Two actuators, one on each side of a mower, lift its cutting deck through pairs of levers, and this part must keep the sides in step. It runs across the machine 110 mm from the levers' pivot axis and joins plates that stand 244 to 252 mm and 300.4 to 306.4 mm from the centreline on both sides. Each actuator pushes 2,200 N rated, or 2,500 N at stall, 65 mm from the pivots, and one may stop while the other runs; at the end of the swing the lamps' hoods are 29 mm from the part's axis. It works in rain and engine vibration, at 400 a year.

The load is torsion with bending, so a round tube is the natural section. I take 22 × 2 mm S355 tube, sawn to 632 mm, welded into all four levers and powder coated with them. It stands 9.6 mm beyond the outer plates, which leaves room for a weld all round.

Its polar moment is 12,700 mm⁴. If one actuator leads by 1 mm, the 488 mm between the inner plates twists by 1/65 rad. That takes 32 N m and 28 MPa of shear. As the tube lies 110 mm off the pivot axis, its ends also shift 1.7 mm past each other. If the plates hold them square, this bends the tube with 57 N m, or 99 MPa, and takes another 26 N m about the pivots. The leading actuator then bears up to 890 N, and small differences even out at a combined stress of up to 110 MPa.

With one side stuck, the rated push gives 143 N m about the pivots. Shared out in the same way, that is 244 MPa of bending and 69 MPa of shear, together 272 MPa, and a full stall gives 309 MPa. Both are over the 235 MPa yield of S235, so in that steel a jam could leave the tube bent and the sides out of step. That is why I choose S355, whose 355 MPa yield covers the stall too, with 46 MPa to spare. The 11 mm radius leaves 18 mm to the hoods.

The model, in CadQuery:

```python
"""Cross tube, drawn from one end; the machine's centreline crosses it at z = 316."""

import cadquery as cq

CROSS_TUBE = (22, 2, 632)  # diameter, wall, length; in S355, as a jam would bend S235

d, wall, length = CROSS_TUBE

result = cq.Workplane("XY").circle(d / 2).circle(d / 2 - wall).extrude(length)
```
